- Covers three live solder tags (up to 230 V) under the cable mouths of a terminal block, so that a fitter's fingers can't reach them from the front. It goes on from the front after soldering.
- Datum: the block's front face and the sill of its mouths. The block is 33.75 mm wide.
- Tags: 5.4 mm wide, 11.25 mm apart, sloping down at 30°. Their tips lie 7.4 mm ahead and 8.2 mm below. Leads go off downward.
- Seat: the block's front slants back from 1.7 mm below the sill to 4.7 mm behind the face, 11.7 mm below the sill.
- Between the tags the block has 2.5 mm fins, reaching 1.5 mm ahead.
- Openings: the way round each outer tag is 7.7 mm wide. It widens by about 0.9 mm a side behind an edge 5.6 mm back from the face. A plug fills it down to 8.0 mm below the sill.
- Cables of up to 10 mm², about 6 mm across, enter just above.
- 1,500 a year.

A cap open below and behind can slide over tags that already carry their leads. It is moulded in flame-retardant PA6 with walls of about 1.3 mm.

- **Roof:** it starts at the sill and slopes down toward the front, so it stays out of the cables' way.
- **Front wall:** it stands 9.5 mm ahead of the block, clear of the tag tips, and reaches about 5 mm below them.
- **Partitions:** 2.4 mm thick, they begin 0.1 mm ahead of the block's fins and carry the parting on to the front wall.
- **Latch:** a 0.7 mm tongue at each side runs back into the outer tag's way. Its 0.6 mm barb snaps behind the edge, just under the plug.

The tongues have the same outline all the way up, so a plain two-plate mould makes the barbs without a slide.

The tongues are short, so they are thin and rooted far forward. Pressed in by 0.5 mm over 4.1 mm, they strain by 1.5 × 0.7 × 0.5 / 4.1² = 3.1%, and dry flame-retardant PA6 bears about 4% in a snap. Tongues of 0.9 mm, rooted 1 mm further back, would strain by 1.5 × 0.9 × 0.5 / 3.1² = 7%, and might crack or stay bent. The roots are 1.3 mm thick. Their front faces end 0.4 mm behind the roof's rear edge, so the mould still needs no slide. The fit still needs a trial.

The model, in build123d:

```python
"""Output hood. The block's front face lies at x = 25 and the sill of its mouths at z = -3.6; x runs forward and z up."""

from math import radians, tan
from build123d import *

DRAFT = 0.5
LEAN = tan(radians(DRAFT))


class LARGE:
    """Sizes of a terminal for 10 mm2."""
    pitch, depth, top, shoulder, floor, sill = 11.25, 25, 23, 23, -3.5, -3.6
    mouth, axis, hole, pad, marker = (6.6, 11), 13, 4.6, 10, (4.3, 3, 8)
    cage, roof, width, plate, tag, bend = (12, 9, 15), 4, 5.4, 0.8, 9.8, 30
    thread, lead, shank, head, slot, travel = 4, 0.7, 12, (7, 2.6), 1.2, 7


BAR_T = 1.2
BASE = -13
BASE_SLOPE = tan(radians(6.5))
NOSE_X, NOSE_Z, NOSE_BEVEL, NOSE_SEAM, SEAM_STEP = 34.5, -7.5, 1.5, 19.5, 0.2
HOOD_T = 1.4
FIN_X = 26.5
FIN_Z = -5.3
TAG_WAY = 7.7
TONGUE_X, TONGUE_ROOT, TONGUE_FRONT, TONGUE_T, TONGUE_BARB = 17, 23.3, 24.6, 0.7, 0.6  # thin and rooted far forward, to bear the snap
PLAY, SLACK = 0.1, 0.3  # room for a moulded and for a cut size
PLUG_H = 5
SNAP_ROOM = 0.2  # a barb passes its edge by so much


def base(x):
    """Height of a terminal's sloping underside."""
    return BASE - BASE_SLOPE * x


def window(t):
    """Width and height of a cage's window: bar, conductor and pressure plate."""
    return t.width + 2 * PLAY, BAR_T + t.travel + t.plate + PLAY


def cage_top(t):
    return t.floor - BAR_T + window(t)[1] + t.roof


def cage_floor(t):
    return cage_top(t) - t.cage[2]


def poles(t, count):
    return [(k + 0.5) * t.pitch for k in range(count)]


def pocket(t, depth=0):
    """Length and width of a cage's pocket, that far under its ceiling."""
    return t.cage[0] + SLACK + PLAY + 2 * LEAN * depth, t.cage[1] + 2 * PLAY + 2 * LEAN * depth


def hood_room(count):
    """A pocket for each tag, open below and behind, and a notch over the fins."""
    t, low = LARGE, base(NOSE_X)
    across = t.pitch + 2 * SEAM_STEP - 2 * HOOD_T
    with BuildPart() as room:
        with BuildSketch(Plane.XY.offset(FIN_Z)):
            with Locations([(0, y) for y in poles(t, count)]):
                Rectangle(NOSE_X - HOOD_T, across, align=(Align.MIN, Align.CENTER))
            with Locations((0, count * t.pitch / 2)):
                Rectangle(FIN_X + PLAY, (count - 1) * t.pitch, align=(Align.MIN, Align.CENTER))
        extrude(amount=low - FIN_Z, taper=-DRAFT)
        with BuildSketch(Plane.XZ):
            Polygon((FIN_X + SLACK, FIN_Z), (NOSE_X, NOSE_Z - HOOD_T / 2), (NOSE_X, FIN_Z), align=None)
        extrude(amount=count * t.pitch, both=True, mode=Mode.SUBTRACT)
    return room.part


count = 3

t, low = LARGE, base(NOSE_X)
width, top = count * t.pitch, cage_floor(t) - PLUG_H - PLAY
side, catch = (t.pitch - TAG_WAY) / 2, t.axis + pocket(t, cage_top(t) - top)[0] / 2 - SNAP_ROOM
with BuildPart() as tongues:
    with BuildSketch(Plane.XY.offset(low)):
        Polygon((TONGUE_X, side + TONGUE_T), (TONGUE_X, side + SLACK), (catch - TONGUE_BARB, side - TONGUE_BARB), (catch, side - TONGUE_BARB), (catch, side),
                (TONGUE_ROOT, side), (TONGUE_ROOT, HOOD_T / 2), (TONGUE_FRONT, HOOD_T / 2), (TONGUE_FRONT, side + TONGUE_T), align=None)
    extrude(amount=top - low, dir=(0, 0, 1))
    mirror(about=Plane.XZ.offset(-width / 2))
with BuildPart() as cover:
    with BuildSketch(Plane.XY.offset(low)), Locations((NOSE_X / 2, width / 2)):
        Rectangle(NOSE_X, width + 2 * SEAM_STEP)
    extrude(amount=t.floor - low, taper=DRAFT)
    with BuildSketch(Plane.XZ):
        Polygon((NOSE_SEAM, low), (NOSE_X, low), (NOSE_X, NOSE_Z), (NOSE_X - NOSE_BEVEL, NOSE_Z + NOSE_BEVEL),
                (t.depth, t.sill), (t.depth, FIN_Z), align=None)
    extrude(amount=2 * width, both=True, mode=Mode.INTERSECT)
    add(hood_room(count), mode=Mode.SUBTRACT)
    add(tongues)
    split(bisect_by=Plane((0, 0, BASE), z_dir=(BASE_SLOPE, 0, 1)))

result = cover.part
```
